Under the work deck of a coverslipping machine, finished baskets land, slide left and wait for a hand. We need the pan that they land on. It must catch up to 100 ml of xylene and mountant and lift out for washing.

Datum: x and y from the machine's centre; z = 0 where the baskets stand.

- A basket of 0.25 kg drops 13 mm at x = 0. It covers x ±19.7 and y −30.2 to 50, and is pushed to x = −142.
- Its slides stick out behind to y = 68.5, the lowest 4.3 above the floor.
- The pan lies loose on two foam strips, 15 × 116, at x = −148 and 0, with their tops at z = −3.
- Sheet walls surround it at x = −165.4 and 26.5, y = −34.3 and 105. The left one is only a lip that ends at z = 0.
- The pusher sweeps past at z = 13.

200 a year.

Solvent must not find a seam, so the pan is milled from one plate of acetal, which xylene doesn't attack and on which baskets slide easily.

It keeps 0.5 mm from the walls all round. The floor is 3 mm thick, as the strips' height asks. The rim stands 8 mm above it: below the pusher at 13, and high enough to stop a basket at the left end. Lifting the pan a little over 3 mm clears the lip, and it slides out.

Baskets need guiding while they are pushed. The front rim, at y = −31.2, and a rib from y = 51 to 55 form a track with 1 mm of play on each side. The rib passes under the slides' ends, so it is only 2 mm high and stays 2.3 below the lowest slide. Behind it a second well collects drips. Filled to the rim, the pan holds about 198 ml. Inner corners have a 3.5 mm radius for cutter and cloth, and the rim's inner edge is chamfered by 1.

The model, in CadQuery:

```python
"""Drop plate."""

import math
import cadquery as cq

HALF_WIDTH = 171  # at the lower edge
SIDE_LEAN = 2.3  # degrees, each side inwards
SKIRT_Z = 13.5  # lower edge of the covers
SHEET = 1.5
WINDOW_Y = (-35, 105)
NICHE_X, NICHE_Y, NICHE_Z, NICHE_LIP = 26.5, (-34.3, WINDOW_Y[1]), (61, 172), 8  # inner faces of the box behind the window, but in z from its underside
BASKET_Y = (-12, 50)
TOOTH_H = 2.2
GRIP_Y = BASKET_Y[0] - 16
DROP_T, DROP_RIM, DROP_WALL, DROP_PLAY = 3, 8, 2, 0.5
TRACK_Y, TRACK_RIB, DROP_CORNER, DROP_LEAD_IN = (GRIP_Y - TOOTH_H - 1, BASKET_Y[1] + 1), (4, 2), 3.5, 1  # baskets slide between the rim and a rib under the slides' ends


def tan(degrees):
    return math.tan(math.radians(degrees))


def mid(span):
    return (span[0] + span[1]) / 2


def size(span):
    return span[1] - span[0]


def about(middle, width):
    return middle - width / 2, middle + width / 2


def block(xs, ys, zs):
    """A box between the given faces."""
    return cq.Workplane("XY", origin=(xs[0], ys[0], zs[0])).box(size(xs), size(ys), size(zs), centered=False)


def half_width(z):
    return HALF_WIDTH - (z - SKIRT_Z) * tan(SIDE_LEAN)


NICHE_FLOOR = NICHE_Z[0] + SHEET
NICHE_MOUTH = SHEET + 0.3 - half_width(NICHE_FLOOR + NICHE_LIP)  # outer face of the lip
DROP_X, DROP_Y = (NICHE_MOUTH + SHEET + DROP_PLAY, NICHE_X - DROP_PLAY), about(mid(NICHE_Y), size(NICHE_Y) - 2 * DROP_PLAY)
PAN_X, PAN_Y = about(mid(DROP_X), size(DROP_X) - 2 * DROP_WALL), (TRACK_Y[0], DROP_Y[1] - DROP_WALL)


def make_drop_plate():
    """A pan that catches what drips from the baskets and lifts out for washing; two baskets wait in it."""
    rib_w, rib_h = TRACK_RIB
    pan = block(DROP_X, DROP_Y, (-DROP_T, DROP_RIM)).edges("|Z").fillet(4)
    for floor, ys in ((rib_h, PAN_Y), (0, TRACK_Y), (0, (TRACK_Y[1] + rib_w, PAN_Y[1]))):
        pan = pan.cut(block(PAN_X, ys, (floor, floor + DROP_RIM)).edges("|Z").fillet(DROP_CORNER))
    mouth = pan.faces(">Z").val().innerWires()[0]
    return pan.newObject(mouth.Edges()).chamfer(DROP_LEAD_IN)


result = make_drop_plate()
```
